Closing a 600 mm deep cable reel from below, this part also carries its electrics. Crossbars lie on it at 12, 325, 482 and 588 mm from the front, with M4 threads 140 mm to each side of the middle; four 8 mm rubber feet share the screws of the first and last. The corner guards leave 306 mm of width. A 2.8 kg power supply, 262 x 125 mm and potted to IP67 against the drips, is centred 250 mm back and has M4 threads at ±120 and ±45 mm. A circuit board is centred 55 mm to the right and 535 mm back, on M3 spacers at 0 and ±80 by ±35 mm. Water drips off the cable ahead of 470 mm; behind that it is dry. 120 a year.

The crossbars already give the stiffness, so the floor is one flat sheet, 305 x 600 x 2 mm, without folds. The supply stands between the bars at 12 and 325 mm: 27 N in the middle of that span bend the sheet by about 1.2 mm, even without counting the supply's own stiff case. The feet leave 8 mm below.

All fixings come from underneath: 4.5 mm holes for bars, feet and supply, and 3.4 mm ones for the board's six spacers. The unit can thus be fitted out on the bench and then screwed up under the cabinet.

Four 8 mm drains, 60 mm to each side at 150 and 400 mm back, let the drips out. None lies in the dry part. The aluminium is left bare: it resists the damp and makes electrical contact with the bars.

The model, in CadQuery:

```python
"""Floor."""

import cadquery as cq

CLEARANCE = {1.6: 1.8, 2: 2.4, 2.5: 2.9, 3: 3.4, 4: 4.5, 5: 5.5, 6: 6.6}  # ISO 273, medium
REEL_L = 600
REEL_H = 480
SKIN = 2
RAIL = 20
RAIL_HOLE_X = 140
RAIL_LOW, RAIL_HIGH = SKIN + RAIL / 2, REEL_H - SKIN - RAIL / 2
CORNER_RAILS = [(12, RAIL_LOW), (588, RAIL_LOW), (588, RAIL_HIGH), (82, RAIL_HIGH)]
HOOD = [(470, SKIN + 0.3), (470, 70), (530, 118), (594, 118), (594, 132)]  # (y, z) along the bent sheet that shuts the board off from the wet drum
LOW_RAILS = [(325, RAIL_LOW), (HOOD[0][0] + SKIN + RAIL / 2, RAIL_LOW), (545, HOOD[2][1] - SKIN - RAIL / 2)]  # for the floor and the hood
PANEL_X = 152.5
SUPPLY_Y = 250
REEL_BOARD_AT = (55, 535)
SUPPLY_SCREWS = [(x, y) for x in (-120, 120) for y in (-45, 45)]
REEL_BOARD_SCREWS = [(x, y) for x in (-80, 0, 80) for y in (-35, 35)]
DRAINS = [(x, y) for x in (-60, 60) for y in (150, 400)]


def on_rails(*rows, x=RAIL_HOLE_X):
    return [(k * x, y) for y in rows for k in (-1, 1)]


screws = [*on_rails(*[y for y, z in CORNER_RAILS[:2] + LOW_RAILS[:2]]), *[(x, SUPPLY_Y + y) for x, y in SUPPLY_SCREWS]]

result = (
    cq.Workplane("XY")
    .box(2 * PANEL_X, REEL_L, SKIN, centered=(True, False, False))
    .edges("|Z")
    .fillet(1)
    .faces(">Z")
    .workplane(origin=(0, 0, SKIN))
    .pushPoints(screws)
    .hole(CLEARANCE[4])
    .pushPoints([(REEL_BOARD_AT[0] + x, REEL_BOARD_AT[1] + y) for x, y in REEL_BOARD_SCREWS])
    .hole(CLEARANCE[3])
    .pushPoints(DRAINS)
    .hole(8)
)
```
